This cover closes the top of a vacuum gate valve and carries its drive above and its linkage below. Measured from its centre, it sits on a 342 × 80 mm flange whose O-ring groove ends at 315 × 53 mm; M6 screws reach 8 mm up into it at y = ±32.5 for x = −150 to 150 in steps of 50, and at (±163.5, 0), two 6 mm dowels stand 5 mm up at (−163.5, 18) and (163.5, −18), the drive's foot has M6 screws reaching 11 mm down at (±31, ±31), two linkage lugs hang at x = ±38, and a stainless bellows flange rests on top with a neck 40.95 mm in diameter and 4 mm long. With a jammed gate the drive pulls up with 10.7 kN and the lugs, near y = 0, down with 9 kN; the underside sees 1.3e-9 mbar, it is baked at 150 °C, and 300 a year are required.

Lugs and bellows flange must be joined to the bonnet without leaks or trapped gas, so it is 304 and they are welded to it. A laser blank is milled on both sides to 342 × 80 × 14 mm.

The neck sits in a 41 mm bore. From below, a 44 mm recess goes 10 mm deep and leaves a 4 mm web, flush with the neck's end. The weld is made there, on the vacuum side, so the gap round the neck lies in air. It also keeps the weld's heat 10 mm above the seal face.

The flange screws enter blind threads 9.5 mm deep. The drive's four threads go right through, which is safe because they lie 1.5 mm outside the groove. When the gate jams, the lugs pull down midway between their rows. If 40 mm of plate carries each lug, it bends at about 4,500 × 62/4/(40 × 14²/6) = 53 MPa.

The dowel holes are 6.4 mm wide, so the bonnet drops on easily.

The part in build123d (millimetres):

```python
"""Bonnet."""

from math import cos, radians, sin, sqrt
from build123d import *

PITCH = {2: 0.4, 3: 0.5, 4: 0.7, 5: 0.8, 6: 1, 8: 1.25, 10: 1.5, 12: 1.5}
CORE = {2: 1.6, 3: 2.5, 4: 3.3, 5: 4.2, 6: 5, 8: 6.8, 10: 8.5, 12: 10.5}
GAP = 0.2
BONNET_W, BONNET_D, BONNET_T, CORNER_R = 342, 80, 14, 6
BONNET_SCREWS = [(x, y) for y in (-32.5, 32.5) for x in range(-150, 151, 50)] + [(-163.5, 0), (163.5, 0)]
BONNET_DOWELS, BONNET_DOWEL_D = [(-163.5, 18), (163.5, -18)], 6
BONNET_THREAD = 9.5
BONNET_DOWEL_DEPTH = 7
BONNET_BORE, WELD_RECESS_D, WELD_SINK = 41, 44, 10  # an edge weld, well clear of the bonnet's seal face
FOOT_PITCH = 62


def circle_of(d, n, start=0, at=(0, 0)):
    """n places on a circle of diameter d."""
    angles = [radians(start + 360 * i / n) for i in range(n)]
    return [(at[0] + d / 2 * cos(a), at[1] + d / 2 * sin(a)) for a in angles]


FOOT_SCREWS = circle_of(FOOT_PITCH * sqrt(2), 4, 45)


def tapped(d, depth):
    """A blind thread, with its core hole, at the current places."""
    Hole(d / 2, depth)
    Hole(CORE[d] / 2, depth + 1.5 * PITCH[d])


with BuildPart() as p:
    with BuildSketch():
        RectangleRounded(BONNET_W, BONNET_D, CORNER_R)
    extrude(amount=-BONNET_T)
    with Locations(Pos(Z=-BONNET_T) * Rot(X=180)):
        CounterBoreHole(BONNET_BORE / 2, WELD_RECESS_D / 2, WELD_SINK)
    with Locations(*FOOT_SCREWS):
        Hole(6 / 2)
    with Locations((0, 0, -BONNET_T)):
        with Locations(*BONNET_SCREWS):
            tapped(6, BONNET_THREAD)
        with Locations(*BONNET_DOWELS):
            Hole((BONNET_DOWEL_D + 2 * GAP) / 2, BONNET_DOWEL_DEPTH)

result = p.part
```
